We need the bearing for a push-in fine drive on a bevel protractor, in which a hardened 2.97 mm shaft with a pinion 5.12 mm across and 2.1 mm long at its foot both turns and slides. Taking the top of the carrying disc as zero, the disc has a 7 H6 hole, 2.5 mm deep where it opens over a gear whose face lies at -3.0 mm, and its top ends 3.9 mm from the hole's axis; the raised pinion's upper end must stop at -0.6 mm, a return spring 6 mm outside and 5 mm inside stands at +2.5 mm, and the knob, a cup of 8.1 mm bore with its floor at +7.8 mm, must stop after 2.3 mm of push. The teeth push sideways with up to 18 N at -4 mm, the spring gives up to 6 N, oil and coolant may get in, and yearly demand is 3,000.

One turned brass piece does four jobs here: bearing, spring seat and both end stops. Brass runs well against a hardened steel shaft, and C360 cuts cleanly.

- **Seat:** 7.03 mm, pressed 2.7 mm into the disc. Its end stays 0.3 mm above the gear.
- **Upper stop:** a 5.4 mm counterbore, 2.1 mm deep, takes in the raised pinion with 0.14 mm to spare all round. Its floor stops the pinion clear of the gear.
- **Flange:** 7.7 mm across, so it stays on the disc's top and passes inside the knob with 0.2 mm clear. At 2.5 mm high it carries the spring.
- **Neck:** 4.6 mm across, it guides the spring from inside, and its end at 5.5 mm stops the knob.

The neck also lengthens the straight 3 mm bore from 2.8 to 5.8 mm. With the teeth 3.7 mm below it, its lower end carries 18 x 9.5 / 5.8 = 29 N instead of 42 N.

CAD program (build123d, mm):

```python
"""Pinion bush. z = 0 is the underside of the flange. The pinion rests up in the counterbore."""

from build123d import *

EDGE = 0.3    # usual chamfer
PRESS = 0.03
PINION_SHAFT_D = 3
BUSH_SEAT_D, BUSH_FLANGE_D, BUSH_NECK_D, BUSH_ROOM_D = 7, 7.7, 4.6, 5.4
BUSH_SEAT_L, BUSH_FLANGE_L, BUSH_NECK_L, BUSH_ROOM_DEPTH = 2.7, 2.5, 3, 2.1
UP = (Align.CENTER, Align.CENTER, Align.MIN)
DOWN = (Align.CENTER, Align.CENTER, Align.MAX)


def rims(part, *circles):
    """The circular edges of the given (diameter, height)."""
    return [e for e in part.edges().filter_by(GeomType.CIRCLE)
            if any(abs(2 * e.radius - d) + abs(e.arc_center.Z - z) < 1e-4 for d, z in circles)]


with BuildPart() as bush:
    Cylinder((BUSH_SEAT_D + PRESS) / 2, BUSH_SEAT_L, align=DOWN)
    Cylinder(BUSH_FLANGE_D / 2, BUSH_FLANGE_L, align=UP)
    Cylinder(BUSH_NECK_D / 2, BUSH_FLANGE_L + BUSH_NECK_L, align=UP)
    with Locations(Location((0, 0, -BUSH_SEAT_L), (180, 0, 0))):
        CounterBoreHole(PINION_SHAFT_D / 2, BUSH_ROOM_D / 2, BUSH_ROOM_DEPTH)
    chamfer(rims(bush, (BUSH_SEAT_D + PRESS, -BUSH_SEAT_L), (PINION_SHAFT_D, BUSH_ROOM_DEPTH - BUSH_SEAT_L)), EDGE)

result = bush.part
```
